This is the fixed, internally toothed housing of a strain wave reducer; 3,000 are needed a year. Heights count from its motor face. The motor plate has a 38 H7 bore and a flat face, to be sealed by a 50 x 1.5 O-ring. The arm seats at 7 mm on a 73 h7 flange with a 56 H7 bore, and six 4.5 mm holes and six M4 threads alternate on 65 mm.

At 18 mm sits a bearing ring of Ø55 with a spigot of 40.98 x 2.3 mm, a 41 x 1 O-ring, and eight M3 screws on 49 mm that reach 7.7 mm down. Inside, a cup with 60 teeth of Ø35.8 enters round from above, its teeth at 1 to 7 mm. An oval, 35.0 mm long, lifts them 0.58 mm in front and 0.41 mm behind to meet 62 teeth, and leaves through the motor side. Loads are 17 Nm of torque and 41 Nm of tilt, in grease.

Seventeen newton metres spread over several teeth is a light load for iron, so teeth, flange and bearing seat are one piece of ductile iron, turned from continuously cast bar. That saves a separate toothed ring and its fit.

The tooth tips stand at Ø35.9, so the round cup slips in with 0.05 mm a side. The roots at Ø37.1 clear the lifted tips by 0.07 mm. The teeth run from 1.5 to 7 mm and are shaped with a pinion cutter from the neck down into a groove 0.8 mm wide, where the chips break off. A broach would have to pass right through, and the narrower bore below stops it. Below it the spigot's bore is plain, at 35.7 mm: it passes the oval and keeps a wall of 1.15 mm.

Above the teeth the cavity opens to Ø38, clear of the flexing cup. The register is 41 mm wide and 2.7 mm deep, so the bearing ring seats on its face and not on its spigot. The M3 threads are 9 mm deep.

The part in CadQuery (millimetres):

```python
"""Circular spline."""

from math import atan2, cos, degrees, radians, sin, sqrt, tan
import cadquery as cq

M3, M4 = (3, 0.5), (4, 0.7)  # diameter, pitch
M4_CLEAR = 4.5
SMALL_EDGE = 0.2
EDGE = 0.3
BIG_EDGE = 0.5
MOUTH = 0.15
POINT_ANGLE = 140
RING_TEETH = 62
MODULE = 0.6
TEETH_W = 6
RING_TIP_D, RING_ROOT_D, RING_TIP_R, RING_ROOT_R = 35.9, 37.1, 0.15, 0.12  # the round cup slips in with 0.1 of play
RING_ROOT_GAP, RING_FLANK = 0.4, 20  # width of a gap at its root, and degrees that each flank leans
FLANGE_D, FLANGE_T = 73, 7  # size 14 frame: 73 h7
PILOT_D, PILOT_H = 56, 4  # size 14 frame: 56 h7
BODY_D, NECK_TOP = 55, 18
SPIGOT_D, SPIGOT_H = 38, 2  # size 14 motor plate: 38 h7
SPIGOT_BORE = 35.7  # plain, and just passes the wave generator
RING_TEETH_Z, RUNOUT_D, RUNOUT_W = 1.5, 37.3, 0.8  # the teeth lie wholly within the flange, and end in a groove above the spigot
CAVITY_D = 38
MOUNT_PCD, MOUNT_N, MOUNT_ANGLE = 65, 6, 22.5  # the plain holes
MOUNT_TAP_ANGLE = MOUNT_ANGLE + 180 / MOUNT_N  # as many M4 between them
RING_PCD, RING_N, RING_ANGLE = 49, 8, 22.5
RING_TAP, RING_DRILL = 9, 11  # depths
REGISTER_D, REGISTER_DEPTH = 41, 2.7  # centres the outer ring
MOTOR_GROOVE = (50.8, 2, 1.15)
JOINT_GROOVE = (REGISTER_D, 1.4, 0.8)
MOTOR_FACE, RIM_Z = 7, 8
RING_TEETH_TOP = RIM_Z + TEETH_W - MOTOR_FACE  # above the motor face


def polar(r, angle):
    return r * cos(radians(angle)), r * sin(radians(angle))


def rims(part, *places):
    """The circular edges about the axis at these (diameter, z)."""
    return part.edges("%CIRCLE").filter(
        lambda e: any(abs(2 * e.radius() - d) < 1e-3 and (e.Center() - cq.Vector(0, 0, z)).Length < 1e-3 for d, z in places))


def blind_thread(thread, depth, drilled, mouth):
    """A countersunk, tapped hole downward from z = 0, with the tap drill's hole under it."""
    r, core = thread[0] / 2, (thread[0] - thread[1]) / 2
    return (
        cq.Workplane("XZ")
        .polyline([(0, 0), (r + mouth, 0), (r, -mouth), (r, -depth), (core, -depth), (core, -drilled),
                   (0, -drilled - core / tan(radians(POINT_ANGLE / 2)))])
        .close()
        .revolve(360, (0, 0, 0), (0, 1, 0))
    )


def toothed(n, foot, top, foot_r, top_r):
    """A disc with n rounded teeth, the first half a pitch from x. foot, top: ends of the flank of a tooth that lies on x."""
    foot_angle, top_angle = (degrees(atan2(p.y, p.x)) for p in (foot, top))
    pitch = 360 / n
    outline = cq.Workplane("XY").moveTo(*polar(foot.Length, pitch / 2 - foot_angle))
    for i in range(n):
        middle = (i + 0.5) * pitch
        outline = (
            outline.lineTo(*polar(top.Length, middle - top_angle))
            .threePointArc(polar(top.Length, middle), polar(top.Length, middle + top_angle))
            .lineTo(*polar(foot.Length, middle + foot_angle))
            .threePointArc(polar(foot.Length, middle + pitch / 2), polar(foot.Length, middle + pitch - foot_angle))
        )
    disc = cq.Face.makeFromWires(outline.close().val())
    for corner, r in ((foot, foot_r), (top, top_r)):
        disc = disc.fillet2D(r, [v for v in disc.Vertices() if abs(v.Center().Length - corner.Length) < 1e-3])
    return disc


def ring_teeth():
    """The bore of the circular spline with its straight-sided tooth gaps."""
    root = cq.Vector(sqrt(RING_ROOT_D ** 2 - RING_ROOT_GAP ** 2) / 2, RING_ROOT_GAP / 2)
    flank = cq.Vector(*polar(1, 180 - RING_FLANK))
    along = -root.dot(flank)
    tip = root + flank * (along - sqrt(along ** 2 - (RING_ROOT_D ** 2 - RING_TIP_D ** 2) / 4))
    return toothed(RING_TEETH, tip, root, RING_TIP_R, RING_ROOT_R)


joint_d, joint_z = JOINT_GROOVE[0] + 2 * JOINT_GROOVE[1], NECK_TOP - JOINT_GROOVE[2]
register_z, runout_z = NECK_TOP - REGISTER_DEPTH, RING_TEETH_Z - RUNOUT_W
pilot_top, slope = FLANGE_T + PILOT_H, (PILOT_D - BODY_D) / 4
groove_d, groove_w, groove_depth = MOTOR_GROOVE
spline = (
    cq.Workplane("XZ")
    .polyline([
        (SPIGOT_BORE / 2, -SPIGOT_H), (SPIGOT_D / 2, -SPIGOT_H), (SPIGOT_D / 2, 0), (FLANGE_D / 2, 0),
        (FLANGE_D / 2, FLANGE_T), (PILOT_D / 2, FLANGE_T), (PILOT_D / 2, pilot_top - slope), (BODY_D / 2, pilot_top + slope),
        (BODY_D / 2, NECK_TOP), (joint_d / 2, NECK_TOP), (joint_d / 2, joint_z), (REGISTER_D / 2, joint_z),
        (REGISTER_D / 2, register_z), (CAVITY_D / 2, register_z), (CAVITY_D / 2, RING_TEETH_TOP), (SPIGOT_BORE / 2, RING_TEETH_TOP),
        (SPIGOT_BORE / 2, RING_TEETH_Z), (RUNOUT_D / 2, RING_TEETH_Z), (RUNOUT_D / 2, runout_z),
        (SPIGOT_BORE / 2, runout_z - (RUNOUT_D - SPIGOT_BORE) / 2)])
    .close()
    .revolve(360, (0, 0, 0), (0, 1, 0))
)
spline = rims(spline, (FLANGE_D, 0), (FLANGE_D, FLANGE_T), (SPIGOT_BORE, RING_TEETH_TOP)).chamfer(BIG_EDGE)
spline = rims(spline, (BODY_D, NECK_TOP), (CAVITY_D, register_z), (REGISTER_D, joint_z), (SPIGOT_BORE, -SPIGOT_H)).chamfer(EDGE)
spline = rims(spline, (SPIGOT_D, -SPIGOT_H)).chamfer(SMALL_EDGE)
spline = rims(spline, (PILOT_D, FLANGE_T)).fillet(EDGE)

# internal teeth
teeth = cq.Solid.extrudeLinear(ring_teeth(), cq.Vector(0, 0, RING_TEETH_TOP - RING_TEETH_Z))
spline = spline.cut(cq.Workplane(obj=teeth).translate((0, 0, RING_TEETH_Z)))

# groove of the motor plate's O-ring
spline = spline.cut(cq.Workplane("XY").circle(groove_d / 2 + groove_w).circle(groove_d / 2).extrude(groove_depth))

top_face = cq.Workplane("XY", origin=(0, 0, FLANGE_T))
motor_face = cq.Workplane(cq.Plane((0, 0, 0), (1, 0, 0), (0, 0, -1)))
for d, angle in ((M4_CLEAR, MOUNT_ANGLE), (M4[0], MOUNT_TAP_ANGLE)):
    for face, way in ((top_face, 1), (motor_face, -1)):
        spline = (
            spline.copyWorkplane(face)
            .polarArray(MOUNT_PCD / 2, way * angle, 360, MOUNT_N)
            .cskHole(d, d + 2 * MOUTH, 90, depth=FLANGE_T)
        )

hole = blind_thread(M3, RING_TAP, RING_DRILL, MOUTH).val()
spline = spline.cut(
    cq.Workplane("XY", origin=(0, 0, NECK_TOP))
    .polarArray(RING_PCD / 2, RING_ANGLE, 360, RING_N)
    .eachpoint(lambda loc: hole.moved(loc), True)
)

result = spline
```
